1,200 of these levers are needed a year, three for each microscope. Each swings a glass filter into the lamp's light from outside the base.

Measured in mm from the pivot, outboard and up:
- Pivot: a 4 mm pin, in a slot 4.7 wide that also holds a washer squeezed to 0.7.
- Stop: a fixed 3 mm pin, 12 inboard at pivot height.
- Light: centred 58 inboard, 6 up. The filter, 25 x 2, swings down into it through 26 degrees. Raised, it leaves a 22 mm beam free.
- The finger reaches the lever through a slot in the wall, 7 wide, from 24 below to 20 above the pivot. The wall's outer face is 10 outboard.
- For assembly the raised lever must not reach further than 19 outboard.
- Finger force: 10 N.

The slot and its washer leave 4 mm for the lever, and everything else is a flat outline. So I laser-cut it from 4 mm 5052 sheet, ream the pivot hole to 4.05 mm and anodise it.

The outer end works like a rocker switch. With the filter raised, its upper corner stands about 8 mm out of the wall. Pressing it in tips the filter down into the light and brings the lower corner out by about as much. The handle can thus stay short enough for assembly.

A curved slot, 3.5 mm wide, runs over the stop pin and ends the swing both ways, with about half a degree to spare. The plate is broad there. A 10 N push at 21 mm puts 10 × 21 / 12 = 18 N on the pin, or 18 / (3 × 4) = 1.5 MPa.

The filter is cemented over a 22 mm hole in a 30 mm disc. Raised, the disc's centre is 2 × 58.3 × sin 13° = 26.2 mm from the beam's, so its rim leaves 11.2 mm of radius free.

The part in FreeCAD (millimetres):

```python
"""Filter lever."""

import FreeCAD as App
import Part
from FreeCAD import Vector
from math import atan2, cos, degrees, hypot, radians, sin

Z = Vector(0, 0, 1)
BEAM = 42  # height of the transmitted light's path
LEVER_PIVOT = (58, 36)
LEVER_SWING = 26
LEVER_STOP = 12
THICKNESS = 4


def polar(r, angle, centre=Vector(0, 0, 0)):
    return centre + Vector(r * cos(radians(angle)), r * sin(radians(angle)), 0)


def outline(*points):
    """A plate through (x, y); (x, y, r) rounds the corner."""
    spots = [Vector(p[0], p[1], 0) for p in points]
    plate = Part.Face(Part.makePolygon(spots + spots[:1])).extrude(Z * THICKNESS)
    for p in points:
        if p[2:]:
            middle = Vector(p[0], p[1], THICKNESS / 2)
            corner = [e for e in plate.Edges if e.CenterOfMass.distanceToPoint(middle) < 0.01]
            plate = plate.makeFillet(p[2], corner)
    return plate


def arc_slot(r, start, end, width):
    mid, w = (start + end) / 2, width / 2
    arcs = [
        Part.Arc(polar(r + w, start), polar(r + w, mid), polar(r + w, end)),
        Part.Arc(polar(r + w, end), polar(w, end + 90, polar(r, end)), polar(r - w, end)),
        Part.Arc(polar(r - w, end), polar(r - w, mid), polar(r - w, start)),
        Part.Arc(polar(r - w, start), polar(w, start - 90, polar(r, start)), polar(r + w, start)),
    ]
    return Part.Face(Part.Wire([a.toShape() for a in arcs])).extrude(Z * THICKNESS)


reach = hypot(LEVER_PIVOT[0], BEAM - LEVER_PIVOT[1])
way = degrees(atan2(BEAM - LEVER_PIVOT[1], -LEVER_PIVOT[0])) - LEVER_SWING
LEVER_EYE = polar(reach, way)

plate = outline((18.5, 11, 1), (-6, 15), (-19, 10, 3), (-19, -12, 3), (0, -7), (12, -17, 1), (13, -2))
# The arm's ends lie inside the plate and the eye's opening
arm = Part.makeBox(reach, 10, THICKNESS, Vector(0, -5, 0)).rotated(Vector(0, 0, 0), Z, way)
eye = Part.makeCylinder(30 / 2, THICKNESS, LEVER_EYE)
lever = plate.multiFuse([arm, eye]).removeSplitter()

lever = lever.cut([
    Part.makeCylinder(22 / 2, THICKNESS, LEVER_EYE),
    arc_slot(LEVER_STOP, 180 - LEVER_SWING + 0.7, 179.3, 3.5),
    Part.makeCylinder(4.05 / 2, THICKNESS),
])

result = lever.removeSplitter()
Part.show(result)
```
